A robot's forearm turns in a crossed roller bearing at the mouth of the elbow housing. This part holds the bearing's outer ring in place.

Datum: the housing's mouth face, z outward.

- Housing: collar 158 mm across, eight M5 threads on a 144 mm circle, the first at 22.5°.
- Bearing: 130 mm outside, standing 2.1 mm proud of the face, slightly less at its least width. It must be clamped in either case.
- A flange 112 mm across turns inside this part, from z = 2.6.
- The turning neck, 140 mm across, starts at z = 18.1. Its zero line is at 90°.
- Tilting moment on the bearing: about 210 N m at rest, taken as 400 N m under hard braking.
- A zero mark must be visible from the front, in line with the neck's.
- Spatter and dust. Yearly need: 1,000.

Clamping must happen on the bearing and never on the housing. A 1.8 mm deep recess therefore leaves the ring 0.3 mm short of the mouth face, so a narrow bearing is still gripped.

The recess is 130.1 mm wide and the bore 114 mm. That puts an 8 mm lip over the bearing and leaves 1 mm round the turning flange. The outside follows the 158 mm collar. The front ends at z = 15.1, 3 mm short of the neck.

If the ring took the whole 400 N m, the worst screw would see 4 × 400 / (8 × 0.144) = 1.4 kN, which an M5 bears easily. Aluminium 6061-T6 is enough, and the part is turned from bar. Counterbores sink the heads below the front face. A 2 mm wide groove is the zero mark, and paint protects the ring. The recess and the counterbores' floors are masked and stay bare: a coat of 0.06 mm would fill the 0.05 mm round the bearing, and paint under a clamped face creeps.

The model, in build123d:

```python
"""Bearing ring. z points outward, and the housing's mouth face is at z = 299.9."""

import math
from collections import namedtuple
from build123d import *

X, Y, Z = Vector(1, 0, 0), Vector(0, 1, 0), Vector(0, 0, 1)
ORIGIN = Vector(0, 0, 0)
END = Plane((0, 0, 0), Y, X)  # sketches in y and z; heights run toward +x


def tangents(circles, grow=0.0):
    """A closed outline, anticlockwise, as a belt round circles (u, v, r); r < 0 is a hollow. For each: centre, radius, where the belt arrives and leaves."""
    discs = [(Vector(u, v), r + grow) for u, v, r in circles]
    runs = []
    for (a, ra), (b, rb) in zip(discs, discs[1:] + discs[:1]):
        turn = math.atan2((b - a).Y, (b - a).X) - math.acos((ra - rb) / (b - a).length)
        out = Vector(math.cos(turn), math.sin(turn))
        runs.append((a + out * ra, b + out * rb))
    return [(centre, r, runs[k - 1][1], runs[k][0]) for k, (centre, r) in enumerate(discs)]


def outline(circles, grow=0.0):
    corners, edges = tangents(circles, grow), []
    for (centre, r, arrive, leave), following in zip(corners, corners[1:] + corners[:1]):
        edges += [Edge.make_tangent_arc(arrive, Z.cross(arrive - centre) * r, leave), Edge.make_line(leave, following[2])]
    return Wire(edges)


def slab(plane, circles, h0, h1, grow=0.0):
    return Solid.extrude(Face(plane.offset(h0) * outline(circles, grow)), plane.z_dir * (h1 - h0))


def facing(at, axis):
    return Plane(Vector(at), x_dir=Y if abs(Vector(axis).X) > 0.9 else X, z_dir=axis)


def turned(at, axis, profile):
    """A profile of (radius, height) or (radius, height, corner radius) revolved about an axis."""
    face = Face(Wire.make_polygon([(p[0], 0, p[1]) for p in profile]))
    for r, h, corner in (p for p in profile if len(p) == 3):
        face = face.fillet_2d(corner, [face.vertices().sort_by_distance((r, 0, h))[0]])
    return facing(at, axis) * Solid.revolve(face, 360, Axis.Z)


def rod(at, axis, d, h0, h1, d1=None):
    return turned(at, axis, [(0, h0), (d / 2, h0), ((d1 or d) / 2, h1), (0, h1)])


def polar(centre, axis, radius, angle):
    plane = facing(centre, axis)
    return plane.origin + (plane.x_dir * math.cos(math.radians(angle)) + plane.y_dir * math.sin(math.radians(angle))) * radius


def circle(centre, axis, pcd, count, start=0.0):
    return [polar(centre, axis, pcd / 2, start + 360 * k / count) for k in range(count)]


def cut(*solids):
    add(list(solids), mode=Mode.SUBTRACT)


METRIC = {3: (0.5, 3.4, 5.5, 2.5), 4: (0.7, 4.5, 7, 3), 5: (0.8, 5.5, 8.5, 4), 6: (1, 6.6, 10, 5), 8: (1.25, 9, 13, 6), 10: (1.5, 11, 16, 8), 12: (1.75, 13.5, 18, 10), 14: (2, 15.5, 21, 12)}
POINT = math.tan(math.radians(20))  # of a 140 degree drill
Bolts = namedtuple("Bolts", "spots axis size length grip")  # spots on the tapped piece; grip is what the head clamps
Taps = namedtuple("Taps", "spots axis size pitch depth drilled")
Holes = namedtuple("Holes", "spots axis d depth")
Pocket = namedtuple("Pocket", "plane circles height")  # its floor is the plane
MARK_W, MARK_DEPTH = 2, 1


def heads(bolts):
    return [p + bolts.axis * bolts.grip for p in bolts.spots]


def clearance(bolts):
    return Holes(heads(bolts), bolts.axis, METRIC[bolts.size][1], bolts.grip)


def counterbores(bolts, d, depth):
    return Holes([p + bolts.axis * depth for p in heads(bolts)], bolts.axis, d, depth)


def zero_mark(centre, axis, toward, r0, r1):
    return Pocket(Plane(centre - axis * MARK_DEPTH, toward, axis), [(r0, 0, MARK_W / 2), (r1, 0, MARK_W / 2)], MARK_DEPTH + 1)


def shapes(feature):
    if isinstance(feature, Taps):
        r, core = feature.size / 2, (feature.size - feature.pitch) / 2
        return [turned(p, feature.axis, [(0, 0), (r, 0), (r, -feature.depth), (core, -feature.depth), (core, -feature.drilled), (0, -feature.drilled - core * POINT)]) for p in feature.spots]
    if isinstance(feature, Holes):
        return [rod(p, feature.axis, feature.d, -feature.depth, 0) for p in feature.spots]
    if isinstance(feature, Pocket):
        return [slab(feature.plane, feature.circles, 0, feature.height)]
    r, lead = feature.d / 2, feature.lead
    return [turned(feature.at, feature.axis, [(0, -feature.depth), (r, -feature.depth), *([(r, -lead)] if lead else []), (r + lead, 0), (0, 0)])]


def machine(*features):
    cut(*(solid for feature in features for solid in shapes(feature)))


ROLL_BEARING = (90, 130, 16)
BARREL_X1 = 315
BARREL_D = 140
COLLAR_D = 158
BEARING4_X = 286
MOUTH_X = BEARING4_X + ROLL_BEARING[2] - 2.1  # the bearing stands proud of it, and centres the ring
RING4_BOLTS = Bolts(circle(X * MOUTH_X, X, 144, 8, 22.5), X, 5, 20, 9)
FLANGE4_X0 = BEARING4_X + ROLL_BEARING[2]
FLANGE4_D = 112
RING4_GAP = 0.3  # short of the barrel, so that the ring clamps a bearing of the least width too
RING4_X0, RING4_BORE, RING4_SEAT_D = MOUTH_X + RING4_GAP, FLANGE4_D + 2, ROLL_BEARING[1] + 0.1
RING4_PROFILE = [(RING4_SEAT_D / 2 + 0.5, RING4_X0), (COLLAR_D / 2 - 0.5, RING4_X0), (COLLAR_D / 2, RING4_X0 + 0.5), (COLLAR_D / 2, BARREL_X1 - 1), (COLLAR_D / 2 - 1, BARREL_X1), (RING4_BORE / 2, BARREL_X1),
                 (RING4_BORE / 2, FLANGE4_X0), (RING4_SEAT_D / 2, FLANGE4_X0), (RING4_SEAT_D / 2, RING4_X0 + 0.5)]
RING4_OWN = RING4_BOLTS._replace(spots=[END.to_local_coords(p) for p in RING4_BOLTS.spots], axis=Z)
RING4_COUNTERBORES = counterbores(RING4_OWN, 9.5, BARREL_X1 - MOUTH_X - RING4_BOLTS.grip)
RING4_MARK = zero_mark(Z * BARREL_X1, Z, Y, BARREL_D / 2, COLLAR_D / 2 + 1)

with BuildPart() as ring4:
    add(turned(ORIGIN, Z, RING4_PROFILE))
    machine(clearance(RING4_OWN), RING4_COUNTERBORES, RING4_MARK)

result = ring4.part
```
